- Keeps a strapped battery pack from sliding on the metal roof of a quadcopter, and from being scratched by it.
- The pack is up to 160 x 60 mm. With other cargo it makes up to 3 kg.
- Positions in mm from the frame's middle, x toward the tail. The roof is flat, with its sides at y = ±21 from x = -21.5 to 22, where the straps go round.
- Button screw heads, 5.7 across and 1.65 high, stand at (-34, ±28) and (33, ±26).
- The roof has pairs of slanted vents that should stay open. They start at x = -36, -15.8 and 4.4 (y from 5 to 14.5) and at x = 24, 44.2 and 64.4 (y from 3.5 to 11.2). Each is 8.4 wide and leans 7.4 toward the tail.
- Dry outdoor use; 10,000 a year.

Grip and softness call for closed-cell foam, self-adhesive so that it needs no fastening. A steel-rule die cuts outline and vents from sheet in one stroke.

The pad is about 112 mm long and 44 mm at its widest. That supports the middle of a long pack and stays clear of the screw heads. At the straps it narrows to y = ±19.2, inside the roof's edge, so the straps don't peel its border.

At 4 mm it stands 2.35 mm above the heads before it is pressed. Tight straps can bring a wide pack down onto them, and even a rounded steel head can dent a soft lithium pack and set it alight. A 2 mm pad would be too thin: the pack would start only 0.35 mm above the heads, and touch them once the foam had lost 18% of its height. At 4 mm the foam would have to lose 59%. Ten openings repeat the roof's first five pairs of vents exactly; the pad ends at x = 63, just ahead of the sixth.

The part in CadQuery (millimetres):

```python
"""Battery pad."""

import math
import cadquery as cq

PAD_T = 4  # holds the pack clear of the screw heads, 1.65 high
CORNER_R = 1.3
VENT_PITCH = 20.2
VENT_W = 8.4
VENT_LEAN = 7.4
FRONT_VENTS = (-36, 5, 14.5)  # x of the first, y from, y to
REAR_VENTS = (24, 3.5, 11.2)
VENTS_IN_ROW = 3
PAD_OUTLINE = [
    (58.5, 0, -2), (60, 12, 3), (46, 21.3, -6), (33, 16.5, 5), (28, 16.5, 5), (21, 25.2, -6), (-22, 25.2, -6), (-30, 17, 5), (-34.5, 18.5, 3.5),
    (-44.2, 13, -6), (-47.5, 0, 2)]


def mirrored(half):
    return half + [(x, -y, r) for x, y, r in reversed(half) if y]


def taut(circles):
    """The closed line drawn counter-clockwise round the circles."""
    pairs = list(zip(circles, circles[1:] + circles[:1]))
    ways = [math.atan2(b[1] - a[1], b[0] - a[0]) + math.asin((a[2] - b[2]) / math.dist(a[:2], b[:2])) for a, b in pairs]
    touch = lambda c, way: (c[0] + c[2] * math.sin(way), c[1] - c[2] * math.cos(way))
    line = cq.Workplane("XY").moveTo(*touch(circles[0], ways[-1]))
    for (a, b), before, way in zip(pairs, ways[-1:] + ways, ways):
        hand = math.copysign(1, a[2])
        wrap = hand * (hand * (way - before) % math.tau)
        line = line.threePointArc(touch(a, before + wrap / 2), touch(a, way)).lineTo(*touch(b, way))
    return line.close()


def vents():
    """The slanted slots of the top plate, in pairs from nose to tail."""
    rows = [(x + k * VENT_PITCH, y0, y1) for x, y0, y1 in (FRONT_VENTS, REAR_VENTS) for k in range(VENTS_IN_ROW)]
    slots = cq.Workplane("XY")
    for x, y0, y1 in rows[:-1]:
        slots = slots.polyline([(x, y0), (x + VENT_W, y0), (x + VENT_W + VENT_LEAN, y1), (x + VENT_LEAN, y1)]).close()
    return slots.extrude(PAD_T).edges("|Z").fillet(CORNER_R)


slots = vents()
pad = taut(mirrored(PAD_OUTLINE)).extrude(PAD_T).cut(slots).cut(slots.mirror("XZ"))

result = pad
```
